Behind the right wheel of our robot mower, a ribbed skirt is open to view from above. Your part covers it and sheds grass and water outward.

Coordinates in mm: x rearward from the drive axle, y right of the centre line, z above the lawn. The skirt's outer edge runs through (114, 172), (119, 196), (282, 196), (352, 142) and (352, 82). Its top is level at z = 124. Measured from the origin at 60 degrees from x toward y, it falls away beyond 215 on a radius of 290.

Four 3.5 mm screws come up through seats at (136, 176), (205, 172), (268, 176) and (322, 104), at z = 125.9, 123.7, 117.1 and 123.7. The hull's wall is at y = 150, then slants from (232, 150) to (314, 58). The housing's lower edge hangs over it at z = 156.

Sun, hosing, knocks. 50,000 a year.

A cover in the sun, seen from above and without real load, calls for a thin ASA moulding. I use 2.5 mm walls and no ribs, because the curved top and the turned-down edges stiffen it.

Its upper face repeats the skirt's curve 15 mm higher: level first, then falling on a 290 mm radius. The joint therefore looks even all along, and water runs off to the outside and the rear. The outline follows the skirt's edge.

On the inner side it reaches in to about y = 153, under the housing's edge but short of the hull. Seen from above there is no gap, and the 17 mm left below the housing let clippings be washed out.

The screws enter from below, so the top stays plain. Each boss reaches down to its own seat, since the skirt's top isn't level there, and has a pilot hole 10 mm deep. The upper edges are rounded by 1.2 mm.

The part in CadQuery (millimetres):

```python
"""Right shoulder."""

import math
import cadquery as cq

THIN_WALL = 2.5
DRAFT = 1
THIN_COVE = 1.2
PILOT = 2.8  # cored holes for thread-forming screws
BOSS = 7.5
SHOULDER_Z, SHOULDER_H, CROWN_AT, CROWN_R, CROWN_TURN = 139, 15, 215, 290, 60  # flat up to CROWN_AT, measured at CROWN_TURN to x, then falling on CROWN_R
SKIRT_Y = 196
SKIRT_X = 352
SKIRT_IN = 82
SKIRT_EDGE = [(114, 172, 12), (119, SKIRT_Y, 3), (282, SKIRT_Y, 22), (SKIRT_X, 142, 22), (SKIRT_X, SKIRT_IN, 10)]
SHOULDER_INNER = [(299, SKIRT_IN, 4), (235, 153, 20), (114, 153, 3)]
SHOULDER_SCREWS = [(136, 176), (268, 176), (322, 104), (205, 172)]


def lean(height, draft):
    return abs(height) * math.tan(math.radians(draft))


def outlines(corners, levels, least=0.4):
    """One closed wire for each level (z, inset): the outline moved inward, its corners rounded about the same centres, and none to less than least."""
    points = [cq.Vector(x, y, 0) for x, y, _ in corners]
    hand = math.copysign(1, sum(a.cross(b).z for a, b in zip(points, points[1:] + points[:1])))
    wires = []
    for z, inset in levels:
        bends = []
        for k, point in enumerate(points):
            a = (point - points[k - 1]).normalized()
            b = (points[(k + 1) % len(points)] - point).normalized()
            turn = math.atan2(a.cross(b).z, a.dot(b))
            at = point + cq.Vector(-a.y - b.y, a.x + b.x, 0) * (hand * inset / (1 + a.dot(b))) + cq.Vector(0, 0, z)
            convex = hand * math.copysign(1, turn)
            radius = max(corners[k][2], least + max(convex * level[1] for level in levels)) - convex * inset
            run, rise = radius * math.tan(abs(turn) / 2), radius * (1 / math.cos(turn / 2) - 1)
            bends.append((at - a * run, at + (b - a).normalized() * rise, at + b * run))
        edges = []
        for bend, following in zip(bends, bends[1:] + bends[:1]):
            edges.append(cq.Edge.makeThreePointArc(*bend))
            edges.append(cq.Edge.makeLine(bend[-1], following[0]))
        wires.append(cq.Wire.assembleEdges(edges))
    return wires


def prism(corners, z0, z1, inset=0, least=0.4):
    """The outline at z0, drawn to z1 with draft."""
    levels = [(z0, inset), (z1, inset + lean(z1 - z0, DRAFT))]
    return cq.Workplane(obj=cq.Solid.makeLoft(outlines(corners, levels, least), True))


def boss(x, y, face, root):
    height = root - face
    return cq.Workplane(obj=cq.Solid.makeCone(BOSS / 2, BOSS / 2 + lean(height, DRAFT), height, cq.Vector(x, y, face)))


def pilot(x, y, face, end, draft=0.25):
    """The cored hole for a thread-forming screw, with its lead-in."""
    r = PILOT / 2
    return (
        cq.Workplane("XZ")
        .polyline([(0, face), (r + 0.4, face), (r, face + 0.6), (r - lean(end - face, draft), end), (0, end)])
        .close()
        .revolve(360, (0, 0, 0), (0, 1, 0))
        .translate((x, y, 0))
    )


def crown(drop):
    """All that lies under the shoulder's top, lowered by drop."""
    top, run = SHOULDER_Z - drop, 170
    end = (CROWN_AT + run, top - CROWN_R + math.sqrt(CROWN_R ** 2 - run ** 2))
    return (
        cq.Workplane("XZ")
        .moveTo(0, top)
        .lineTo(CROWN_AT, top)
        .tangentArcPoint(end, relative=False)
        .lineTo(end[0], 0)
        .lineTo(0, 0)
        .close()
        .extrude(400, both=True)
        .rotate((0, 0, 0), (0, 0, 1), CROWN_TURN)
    )


def crown_z(x, y):
    along = x * math.cos(math.radians(CROWN_TURN)) + y * math.sin(math.radians(CROWN_TURN))
    return SHOULDER_Z - CROWN_R + math.sqrt(CROWN_R ** 2 - max(0, along - CROWN_AT) ** 2)


def shoulder_seat(x, y):
    """Height at which a shoulder's boss stands on the skirt."""
    return round(crown_z(x, y) - SHOULDER_H + 2, 1)


def shoulder_body(w):
    """The shoulder's outer form moved inward by w, rounded along the rim of its top."""

    def on_rim(edge):
        on_top = all(abs(p.z - crown_z(p.x, p.y) + w) < 0.01 for p in edge.positions([0, 0.5, 1]))
        # the line where the flat runs into the crown stays as it is
        level = abs(edge.positionAt(0.5).z - SHOULDER_Z + w) < 1e-4
        across = abs(abs(edge.tangentAt(0.5).x) - math.sin(math.radians(CROWN_TURN))) < 1e-4
        return on_top and not (level and across)

    body = prism(SKIRT_EDGE + SHOULDER_INNER, 90, SHOULDER_Z + 1, inset=w - 0.3, least=0.4 + w / 2).intersect(crown(w))
    return body.edges().filter(on_rim).fillet(THIN_COVE)


part = shoulder_body(0).cut(shoulder_body(THIN_WALL)).cut(crown(SHOULDER_H))

for x, y in SHOULDER_SCREWS:
    part = part.union(boss(x, y, shoulder_seat(x, y), SHOULDER_Z).intersect(crown(1)))
for x, y in SHOULDER_SCREWS:
    part = part.cut(pilot(x, y, shoulder_seat(x, y), shoulder_seat(x, y) + 10))

result = part
```
